This cover shields the outside of a pool robot's right track. Heights count from the floor, lengths from midway between the axles, depths outward from the track's outer edge. Road wheels stand at ±163 mm, 45 mm up, their spokes reach 2 mm out and their hub caps 5 mm; from their tops the track climbs at 35° to a wheel above the middle. The side frame offers posts for 4.2 mm screws with 8 mm heads at ±51, 141 mm up, ending at −6 mm; a rest at 0, 50 mm up, at +2.8 mm; and sills at ±80, 24 mm up, 2.4 mm thick, outer face at +2.8 mm, under openings 11.2 mm wide and 8.8 mm high. A pod comes down to 137 mm; its mouth is 140 mm wide and reaches out to +5.2 mm. No fastener may show. Expect sun, chlorine and knocks; 20,000 a year.

With no screw in sight, the pod has to hide them. I run a tab up into its mouth and put both screws there. Below, two hooks 10 mm wide drop 5 mm over the sills and hold the lower edge.

The face is 3 mm thick and stands 6 mm out, 0.2 mm clear of the frame's middle post, so a knock goes into the frame. Above 126 mm it steps back by 1.2 mm, which lets the tab pass the pod's mouth with 0.4 mm to spare. Behind it, arches leave 1.5 mm over the wheels' spokes.

Two sloping hoods reach inward over the climbing track, about 6 mm clear of it at the top of their slopes and 4 mm at the foot, to keep fingers and leaves off. Their ends turn down to less than 2 mm from the taut track at the rear and less than 1 mm at the front, where a track that bows out would rub. The front end must be trimmed to leave 2 mm before the mould is made. Two shallow hollows and a streak shape the face, with 2.2 mm of wall behind the hollows. Where these run into the arches the face is open, which clears the hub caps.

ASA keeps its colour in the sun. The cover is moulded with its face outward, and each hook needs a slide.

CAD program (CadQuery, mm):

```python
"""Right track cover. x counts outward from the robot's middle, so the track's outer edge lies at x = 198; the front is at -y, and z counts from the floor."""

import math
import cadquery as cq

WALL = 2.8
DRAFT = 1
FINE_DRAFT = 0.6  # bores, ribs and deep walls
SHUT_OFF = 3.2  # edges along which the halves of a mould shut on each other
CLEAR = 4.6
AXLE_Y, AXLE_Z = 163, 45
AXLES = [(-AXLE_Y, AXLE_Z), (AXLE_Y, AXLE_Z)]
TRACK_X0 = 157
TRACK_X1 = 198
POD_WALL = 2.4
COVER_X, COVER_T, COVER_STEP_Z = 204, 3, 123
COVER = [(-172, 90), (-177, 98.5, 3), (-127, 134), (-66, 134), (-60, 150, 4), (60, 150, 4), (66, 134), (127, 134), (188, 90, 3), (185, 84), (AXLE_Y, 60), (135, 20), (135, 9, 1.5), (-141, 9, 2), (-141, 20), (-AXLE_Y, 60)]
COVER_ARCH_R = 42.5
COVER_FACET = [(COVER_X, -129, 128), (COVER_X, -166, 94), (196, -176, 99.5)]  # three of its corners, on the front hood
COVER_DENT, DENT_T = 3, 2.2  # how deep gill and scallop lie, and the wall behind them
COVER_GILL = [(-190, 84), (-190, -3), (-100, 26, 90), (-70, 96, 20)]
COVER_SCALLOP = [(200, 82.5), (105, 95, 18), (115, 33, 90), (136, 0), (200, 0)]  # round the rear wheel
COVER_DENTS = [(COVER_GILL, 6), (COVER_SCALLOP, 3)]  # with the width of their flanks
COVER_STREAK = [(-110, 35.5, 0.6), (108, 15, 2), (89, 36, 6)]
COVER_SCREWS = [(-51, 141), (51, 141)]
COVER_POST_X = 192
COVER_HOOKS_Y = (-80, 80)
COVER_HOOK_W = 10
SILL_Z = 24
SILL_T = 2.4


def slope(degrees):
    return math.tan(math.radians(degrees))


def rect(u0, u1, v0, v1):
    return [(u0, v0), (u1, v0), (u1, v1), (u0, v1)]


def side(x, y=0, z=0):
    """A place on the side view: u runs along y, v along z, and the normal along x."""
    return cq.Location(cq.Plane((x, y, z), (0, 1, 0), (1, 0, 0)))


def group(shapes):
    return cq.Workplane().newObject(shapes)


def outline(corners, grow=0):
    """A closed wire through corners (u, v) or (u, v, radius), moved outward by grow."""
    points = [cq.Vector(c[0], c[1], 0) for c in corners]
    hand = math.copysign(1, sum(points[i - 1].cross(p).z for i, p in enumerate(points)))
    bends = []
    for i, p in enumerate(points):
        a = (p - points[i - 1]).normalized()
        b = (points[(i + 1) % len(points)] - p).normalized()
        turn = math.atan2(a.cross(b).z, a.dot(b))
        p = p + cq.Vector(a.y + b.y, -a.x - b.x, 0) * (hand * grow / (1 + a.dot(b)))
        r = max(corners[i][2] + grow * math.copysign(1, turn * hand), 0.3) if len(corners[i]) > 2 else 0
        reach = r * math.tan(abs(turn) / 2)
        middle = p + (b - a).normalized() * (r / math.cos(turn / 2) - r) if r else None
        bends.append((p - a * reach, middle, p + b * reach))
    edges = []
    for i, (start, middle, end) in enumerate(bends):
        edges.append(cq.Edge.makeLine(bends[i - 1][2], start))
        if middle is not None:
            edges.append(cq.Edge.makeThreePointArc(start, middle, end))
    return cq.Wire.assembleEdges(edges)


def tiers(corners, levels):
    """A solid through one outline at several levels (x, grow), with straight flanks between them."""
    return cq.Solid.makeLoft([outline(corners, grow).moved(side(x)) for x, grow in levels], True)


def prism(corners, start, end, draft, grow=0):
    """An outline carried from start to end along x; draft narrows it on the way."""
    return tiers(corners, [(start, grow), (end, grow - abs(end - start) * slope(draft))])


def post(at, d, start, end, draft):
    """A boss or hole of diameter d at start; draft narrows it toward end."""
    height = end - start
    return cq.Solid.makeCone(d / 2, d / 2 - height * slope(draft), height).moved(side(start, *at))


def cover_openings():
    """Of a cover's rim, only the hoods over the road wheels are left."""
    below, above = [(-210, 0), (210, 0), (210, 86.5), (0, 86.5), (-210, 95.4)], rect(-123.5, 123.5, 100, 160)
    return [prism(corners, COVER_X - COVER_T, TRACK_X0 - 1, -SHUT_OFF) for corners in (below, above)]


def hood_facet(depth=0):
    """What the broad facet takes off the front hood, at a depth under it."""
    a, b, c = (cq.Vector(*p) for p in COVER_FACET)
    return (
        cq.Workplane(cq.Plane(a, b - a, (c - a).cross(b - a)))
        .workplane(offset=-depth)
        .center(25, 0)
        .rect(130, 80)
        .extrude(30 + depth)
    )


def cover_dents(depth=0):
    """The gill behind the front wheel and the scallop round the rear one, at a depth under their skin."""
    floor, spread = COVER_X - COVER_DENT - depth, 0.5 * depth
    return [
        tiers(corners, [(floor, spread - flank), (COVER_X + 0.3, spread + flank * (depth + 0.3) / COVER_DENT)])
        for corners, flank in COVER_DENTS
    ]


def wheel_arches(more=0):
    """The room for the road wheels' spokes behind the cover's face."""
    return [post(at, 2 * COVER_ARCH_R + 0.8, TRACK_X1, COVER_X - COVER_T + 0.5 + more, 6) for at in AXLES]


def make_cover():
    inner = COVER_X - COVER_T
    cover = (
        cq.Workplane(obj=prism(COVER, TRACK_X0, COVER_X, FINE_DRAFT, 0.5))
        .faces(">X")
        .edges(cq.selectors.NearestToPointSelector((COVER_X, 157.5, 112)))
        .chamfer(2.8)
        .cut(hood_facet())
        .cut(group(cover_dents()))
    )

    room = (
        cq.Workplane(obj=prism(COVER, TRACK_X0, inner, FINE_DRAFT, 0.5 - POD_WALL))
        .union(group(cover_openings()))
        .cut(hood_facet(POD_WALL))
        .cut(group(cover_dents(DENT_T)))
    )
    cover = cover.cut(room).cut(group(wheel_arches()))

    # blunts the edge where a dent runs out into an arch
    for arch, (corners, flank) in zip(wheel_arches(3), COVER_DENTS):
        cover = cover.cut(cq.Workplane(obj=arch.intersect(prism(corners, inner, COVER_X, -4, -0.2 * flank))))

    step = tiers(rect(-200, 200, COVER_STEP_Z + 3, 170), [(COVER_X - 1.2, 0), (COVER_X + 0.4, 4)])
    streak = tiers(COVER_STREAK, [(COVER_X - 0.9, -0.3), (COVER_X + 0.1, 1)]).intersect(
        prism(rect(-72, 120, 0, 50), inner, COVER_X + 1, -70)
    )
    cover = cover.cut(cq.Workplane(obj=step)).cut(cq.Workplane(obj=streak))

    cover = (
        cover.union(group([post(at, 13, COVER_POST_X, inner + 0.5, -DRAFT) for at in COVER_SCREWS]))
        .cut(group([post(at, 8.8, COVER_POST_X + 2.8, COVER_X, -DRAFT) for at in COVER_SCREWS]))
        .cut(
            cq.Workplane("YZ", origin=(COVER_POST_X, 0, 0))
            .pushPoints(COVER_SCREWS)
            .circle(CLEAR / 2)
            .extrude(2 * WALL)
        )
    )

    behind, top = inner - SILL_T - 0.5, SILL_Z + 0.3
    hook = [(inner, top), (behind, top), (behind, top - 2.8), (behind - 1, top - 4.4), (behind - WALL, top - 4.4), (behind - WALL, top + WALL), (inner, top + WALL)]
    for y in COVER_HOOKS_Y:
        cover = cover.union(
            cq.Workplane("XZ", origin=(0, y, 0)).polyline(hook).close().extrude(COVER_HOOK_W / 2, both=True)
        )
    return cover


result = make_cover()
```
